- Flexible edge behind a robot vacuum's roller. It stops dirt that the roller throws back along the floor, and helps to hold the suction.
- Datum: the floor, below the roller's axis.
- It is fixed to the flat underside of a plastic guard, 5.5 mm above the floor. The guard's opening ends 15.6 mm behind the axis, and the flat face runs on to 21.3 mm.
- The guard belongs to a brush head that hinges 40 mm ahead of the axis. The head rests on the roller's soft blades and bristles, and can sink by 2 degrees before a stop holds it.
- Its length must match the roller: 145 mm.
- The robot drives forward at 0.3 m/s and also reverses. The edge must bend over grit, joints and sills, and spring back.
- It must not drag on a smooth floor.
- Dust, damp, years of flexing.
- Quantity: 150,000 a year.

The section is the same all along, so I extrude it in EPDM and cut it to 145 mm. There is no mould to pay for beyond a die, and the rubber stands damp and flexing.

A foot, 4 mm wide and 1.2 mm thick, gives a flat face for gluing. It starts 15.8 mm behind the axis, 0.2 mm clear of the opening, and stays on the guard's flat face.

From its rear edge a blade runs down and back, so it trails when the robot drives forward and folds easily over an obstacle. It thins from 1.7 mm at the root to 1.1 mm at the tip, measured level, so the bend spreads down the blade, though it stays sharpest at the root. The roller's blades and bristles give, so they don't hold the guard at its 5.5 mm. The tip lies 61.6 mm behind the hinge, and the head's 2 degrees can lower it by 61.6 x sin 2° = 2.1 mm. With nothing firmer to carry the head, the edge meets the floor, carries part of the head and drags, which it must not.

So I ask the guard's designer for two runners, one beyond each end of the edge, 3 mm wide and 5 mm deep, with a sloping front and a rounded rear. They touch the floor 19 mm behind the axis, which is 59 mm behind the hinge. Runners of the full 5.5 mm would take the load off the roller, and it would hardly sweep. With 5 mm the guard sinks by 0.5 mm at the runners, and the roller by 0.5 x 40 / 59 = 0.3 mm, which keeps its blades pressed on the floor.

The tip then sinks by 0.5 x 61.6 / 59 = 0.5 mm. I draw it 0.8 mm above the floor for a guard at 5.5 mm, so it ends 0.3 mm above the floor when the runners carry the head: close enough to stop crumbs, and clear of a smooth floor. The edge depends on these runners: without them it still drags.

The part in build123d (millimetres):

```python
"""Guard lip. x forward, y up, z along the roller to the robot's right; the origin is on the roller's axis, 18 mm above the floor."""

from build123d import *

ADD = Mode.ADD
ROLLER_R = 18
CORE_X0 = -67
CORE_X1 = 78
TUNNEL_FOOT = -10.5


def outline(points, r=0, corner=None):
    """A polygon, with all its corners rounded to r, or only the one named."""
    area = sum(a[0] * b[1] - a[1] * b[0] for a, b in zip(points, points[1:] + points[:1]))
    with BuildSketch() as s:
        Polygon(*(points if area > 0 else points[::-1]), align=None)
        if r:
            fillet(s.vertices().sort_by_distance((*corner, 0))[0] if corner else s.vertices(), r)
    return s.sketch


def slab(sketch, z0, z1, mode=ADD, on=Plane.XY):
    """A straight extrusion between two levels of a plane."""
    return extrude(on.offset(z0) * sketch, amount=abs(z1 - z0), dir=on.z_dir * (1 if z1 > z0 else -1), mode=mode)


GUARD_Z = TUNNEL_FOOT - 2
TIP_Z = 0.8 - ROLLER_R  # sinks to 0.3 mm above the floor when the guard's runners carry the head


def lip_section():
    return outline([(-19.8, GUARD_Z), (-15.8, GUARD_Z), (-15.8, GUARD_Z - 1.2), (-18.6, GUARD_Z - 1.2), (-20.5, TIP_Z), (-21.6, TIP_Z)])


with BuildPart() as p:
    slab(lip_section(), CORE_X0, CORE_X1)

result = p.part
```
